Above a cabinet's doors, a leaded fan of old glass, 470 x 98 mm, lies in a rebate cut from behind into a 19 mm cherry rail. This part closes the rebate, presses the fan forward by squeezing a 3 mm foam tape to 2 mm, and is seen through the glass as a plain ground that should match the rail. From the middle of the opening's sill, the rebate reaches 236 mm to each side, 8 mm down and 92 mm up, with three lobes whose dips lie about 125 mm to each side; the cabinet's top panel is 25 mm below the sill, and 260 mm out the rail's arched edge is 112 mm above it. The fan must come out for repair, and 100 cabinets are built a year.

Cherry-faced plywood gives the right grain behind the glass and stays flat where a thin solid board might cup. At 6 mm it is stiff enough for soft foam and still leaves a 3 x 20 screw 14 mm of hold in the 19 mm rail without breaking through the front.

The outline is a plain rectangle, 520 x 125 mm. It overlaps the rebate by 24 mm at each side, 14 below and 11 above. It clears the top panel by 3 mm, and its upper corners stay about 9 mm below the rail's arched edge. Following the lobes would add cutting and show nothing.

Four countersunk screws hold it, so the fan can be taken out. Two are 250 mm from the middle, beyond the ends of the rebate. The other two are 130 mm out and 78 mm above the sill, over the dips between the lobes, where the rail has solid wood.

The router drills, countersinks and cuts it from one sheet.

CAD program (OpenSCAD, mm):

```openscad
// Fan backer. Origin: the middle of its lower edge, on the face against the rail, 22 mm below the opening's sill; y runs backward, z up.

$fn = 96;
eps = 0.01;

BACKER_W = 520;
BACKER_H = 125;
BACKER_T = 6;
MEDIUM = [3, 20];

BACKER_SCREWS = [
    for (side = [-1, 1], p = [[BACKER_W / 2 - 10, 40], [BACKER_W / 4, BACKER_H - 25]])
        [side * p[0], p[1]]
];

// Countersunk hole, down from z = 0
module csk_hole(d, csk_d, depth) {
    translate([0, 0, -depth])
        cylinder(d = d, h = depth + eps);
    translate([0, 0, -csk_d / 2])
        cylinder(r1 = 0, r2 = csk_d / 2 + eps, h = csk_d / 2 + eps);
}

difference() {
    translate([-BACKER_W / 2, 0, 0])
        cube([BACKER_W, BACKER_T, BACKER_H]);

    for (p = BACKER_SCREWS)
        translate([p[0], BACKER_T, p[1]])
            rotate([-90, 0, 0])
                csk_hole(MEDIUM[0] + 0.2, 2 * MEDIUM[0], MEDIUM[1]);
}
```
